- Corner piece of the line that roughs a vacuum chamber: it turns the gas from a level tube down into the user's hose and offers a side connection for a gauge.
- Datum: axis of the level roughing tube, 28 mm outside with a 24 mm bore, which comes from the pump's inlet flange.
- Hose: KF25 from below, with its clamp. KF25 means 40 mm outside and a centring recess 26.2 mm across.
- Gauge connection: a 14 mm tube with 10 mm bore, level, at the datum height and at right angles to the roughing tube.
- Room: the chamber's port face lies 21 mm above the datum, and the pot must stay below it.
- 1 bar from outside; clean vacuum inside.
- 300 a year.

Three passages meet here, so I turn the pot from solid 304L bar and cross-bore it. That replaces a bent tube with a branch and a separate flange.

- **Top:** closed, 6 mm thick and 18 mm above the tube's axis, 3 mm under the port face. The 24 mm upright bore ends 12 mm above that axis, just past the 22 mm cross-bore.
- **Body:** 45 mm across. The roughing tube's socket has its flat floor 16 mm from the pot's axis. It is at least 1.4 mm deep all round and leaves 4 mm to the bore. The gauge's socket, 20 mm from the axis, is closed all round as well.
- **Mouth:** a KF25 flange cut in the same piece, 47 mm below the tube's axis. Behind its 15° back the neck is 28 mm across for about 9 mm, where the clamp goes round.

The part in build123d (millimetres):

```python
"""Roughing pot, drawn upside down: the origin is the middle of its closed top, 18 mm above the roughing tube's axis, and z runs to the mouth.

ROUGH_Z (the tube's axis) and POT_Z (the mouth) are heights on the pump.
"""

from math import radians, tan
from build123d import *

UP = (Align.CENTER, Align.CENTER, Align.MIN)
DOWN = (Align.CENTER, Align.CENTER, Align.MAX)
CUT = Mode.SUBTRACT
WELD_PLAY = 0.5
ROUGH_Z = 567
ROUGH_D = 28
ROUGH_BORE = 22
POT_D = 45
POT_Z = 520
POT_H = 65
POT_NECK = 14
POT_SEAT = 16
POT_DEPTH = 59
GAUGE_SEAT = 20
KF25 = (40, 26.2, 28, 24)  # outside, recess, neck, bore
KF10 = (30, 12.2, 14, 10)
KF_RIM = 3
KF_RECESS = 2.5
KF_TAPER = 15


def radial(azimuth, r, z):
    """A place whose z axis points away from the pot's axis, with y towards the mouth."""
    return Rot(0, 0, azimuth) * Pos(r, 0, z) * Plane.YZ.location


def turned(*points):
    with BuildPart() as body:
        with BuildSketch(Plane.XZ):
            Polygon(*points, align=None)
        revolve(axis=Axis.Z)
    return body.part


def kf_flange(size, z):
    """Half section of a KF flange that faces up at z, from its neck round to its bore."""
    outside, recess, neck, bore = (d / 2 for d in size)
    back = z - KF_RIM - (outside - neck) * tan(radians(KF_TAPER))
    return [(neck, back), (outside, z - KF_RIM), (outside, z), (recess, z), (recess, z - KF_RECESS), (bore, z - KF_RECESS)]


r, level, floor = POT_D / 2, POT_Z + POT_H - ROUGH_Z, POT_H - POT_DEPTH
with BuildPart() as pot:  # KF25 roughing port; it hangs mouth down
    add(turned((0, 0), (r - 1, 0), (r, 1), (r, POT_H - POT_NECK - 0.5), (r - 0.5, POT_H - POT_NECK), (KF25[2] / 2, POT_H - POT_NECK),
               *kf_flange(KF25, POT_H), (KF25[3] / 2, floor), (0, floor)))
    for azimuth, seat, d, bore in ((180, POT_SEAT, ROUGH_D, ROUGH_BORE), (270, GAUGE_SEAT, *KF10[2:])):
        with Locations(radial(azimuth, seat, level)):
            Cylinder((d + WELD_PLAY) / 2, 10, align=UP, mode=CUT)
            Cylinder(bore / 2, seat, align=DOWN, mode=CUT)

result = pot.part
```
